- Rear plate around a balance's sockets. The main board hangs on it by its two D-sub sockets and comes out with it.
- Datum, in mm: centreline seen from behind, and the ledge below the plate.
- Tower: recess 165.6 wide and 1.5 deep, open behind the plate between x ±73, M3 threads at x ±77, height 20. The panel above starts at 35.2.
- D-sub sockets (IEC 60807-3), flanges behind the plate, height 20: 9-pin at x -53.2, screws 24.99 apart; 25-pin at x 28.6, screws 47.04 apart; 4-40 UNC.
- Round socket: 16 across, at (-23.7, 24). Supply jack: 9 x 11, at (64, 19.5). Both pass through.
- Load: plugging in, up to about 80 N for the 25-pin plug; in a 30 g shock, 18 N from 0.06 kg of board and sockets.
- Frequent plugging; wiped with ethanol.
- 3,000 a year.

This is a flat plate with accurate holes, so I laser-cut it. Plugs scrape around the openings, where paint would chip. Bare 304 stainless needs no coating, and 1.5 mm takes little of the plugs' reach. It bears the 18 N of the shock easily; a stiff 25-pin plug sets the thickness. Of the 80 N, 24.3 N go to the far edge of the 146 mm opening in the tower, and make 1,200 N·mm at the round socket's hole. In a 1 mm plate, the 17.5 mm left there would see about 410 MPa, and 304 yields at about 215 MPa: the plate would bend for good, or lean on the board's solder joints. So it is 1.5 mm thick, which just fills the recess and brings the stress there down to 183 MPa. Alone it would still give some 2 mm, so whether the solder joints stand frequent plugging is to be tested.

The outline is 164.8 x 34.5 mm, which leaves 0.4 mm at each side of the recess, 0.3 mm below and 0.4 mm above.

The D-sub sockets fix the board's position, since their screws clamp them to the plate. Their openings are the standard ones for mounting from behind, 11.4 mm high, with 3.3 mm holes for the 2.84 mm screws. The other two sockets are soldered to the same board and must not be forced sideways. They get room instead: a 17 mm hole around the 16 mm socket, and 10.5 x 12.5 mm around the jack, 0.75 mm on every side.

Two 3.6 mm holes take the M3 screws. With those out and the panel above taken off, plate and board come away together.

The part in build123d (millimetres):

```python
"""Connector plate, seen from behind. y counts from 87.5 mm below the ledge; DSUBS, DIN and JACK hold x as seen from the front."""

from build123d import *

PLINTH_Z = 87.5
REBATE_X = 82.8
REAR_SCREW_X = 77
PLATE_T = 1.5  # fills the tower's recess; 1 mm would yield under the 25-pin plug
PLATE_TOP_Z = 122.5
SOCKET_Z = 107.5
DIN = (23.7, 111.5)
JACK = (-64, 107)
DSUBS = {9: (53.2, 24.99, 16.3), 25: (-28.6, 47.04, 38.4)}  # IEC 60807-3 sockets: place, screw spacing, shell width
SIDES = (-1, 1)


def d_shell(width, height):
    with BuildSketch() as shell:
        Trapezoid(width + 0.7, height, 80, rotation=180)
        fillet(shell.vertices(), 2)
    return shell.sketch


with BuildPart() as plate:
    with BuildSketch():
        with Locations((0, PLINTH_Z + 0.3)):
            RectangleRounded(2 * REBATE_X - 0.8, PLATE_TOP_Z - PLINTH_Z - 0.5, 1, align=(Align.CENTER, Align.MIN))
        for x, spacing, width in DSUBS.values():
            with Locations((-x, SOCKET_Z)):
                add(d_shell(width + 4.2, 11.4), mode=Mode.SUBTRACT)  # IEC 60807-3 cut-out for mounting from behind
                with GridLocations(spacing, 0, 2, 1):
                    Circle(1.65, mode=Mode.SUBTRACT)
        with Locations((-DIN[0], DIN[1])):
            Circle(8.5, mode=Mode.SUBTRACT)
        with Locations((-JACK[0], JACK[1])):
            RectangleRounded(10.5, 12.5, 1, mode=Mode.SUBTRACT)
        with Locations([(s * REAR_SCREW_X, SOCKET_Z) for s in SIDES]):
            Circle(1.8, mode=Mode.SUBTRACT)
    extrude(amount=PLATE_T)

result = plate.part
```
